- Job: carry the wire bundles of a furnace's control panel across the base, off the floor, and hold them in place.
- Datum: middle of the base's width, on the floor's upper face; x to the right.
- Floor: flat 2 mm steel sheet. Side walls at x = ±310.5. The free strip is 49 mm from front to back.
- Branches come down from the panel at about x = 184, 120, 55, -116 and -198.
- The bundles, about 10 mm thick, run along x to two wiring ducts at x = -190 and -255. The ducts' undersides lie 20 mm above the floor.
- The panel is drawn forward for service with its wires on; that pull must not reach the ducts.
- Warm, dry, ventilated space.
- 60 a year.

The bundles should run level into the ducts, so the carrying face belongs 20 mm above the floor. A channel standing on its toes gives that height and also stiffens the floor that it is stitched to. I fold it from 2 mm DC01, 40 mm wide and 540 mm long, which leaves 4 to 5 mm of the strip free in front and behind. It is laser-cut, so the tie holes cost no extra operation.

Cable ties need no loose clips if they pass through the sheet. Each tie point is a pair of 3 x 6 mm slots, 10 mm apart across the bundle. They sit between the branches, at x = 155, 90, 15, -85 and -155, so that a pull on one branch stops at the next tie. A sixth pair at -222 holds the signal wires just before their duct. Powder coat follows welding.

The part in CadQuery (millimetres):

```python
"""Loom channel. Carries the panel's wires."""

import cadquery as cq

TB = 2
RIB_W = 40
RIB_H = 20
RIB_L = 540
TIE_SLOT, TIE_SLOT_PITCH = (3, 6), 10
LOOM_TIE_XS = (155, 90, 15, -85, -155)
SIGNAL_TIE_X = -222


def tie_slots(xs):
    """A cable tie passes each pair, round a bundle that runs along x."""
    points = [(x, y) for x in xs for y in (-TIE_SLOT_PITCH / 2, TIE_SLOT_PITCH / 2)]
    width, length = TIE_SLOT
    return cq.Sketch().push(points).rect(length, width).reset().vertices().fillet(1)


def channel(length, t=TB):
    """It runs along x, and stands on its toes."""
    inside = (
        cq.Workplane("XY")
        .box(length, RIB_W - 2 * t, RIB_H - t, centered=(True, True, False))
        .edges("|X and >Z")
        .fillet(t)
    )
    return (
        cq.Workplane("XY")
        .box(length, RIB_W, RIB_H, centered=(True, True, False))
        .edges("|X and >Z")
        .fillet(2 * t)
        .cut(inside)
    )


slots = (
    cq.Workplane("XY")
    .workplane(offset=RIB_H - TB)
    .placeSketch(tie_slots((*LOOM_TIE_XS, SIGNAL_TIE_X)))
    .extrude(TB)
)

result = channel(RIB_L).cut(slots)
```
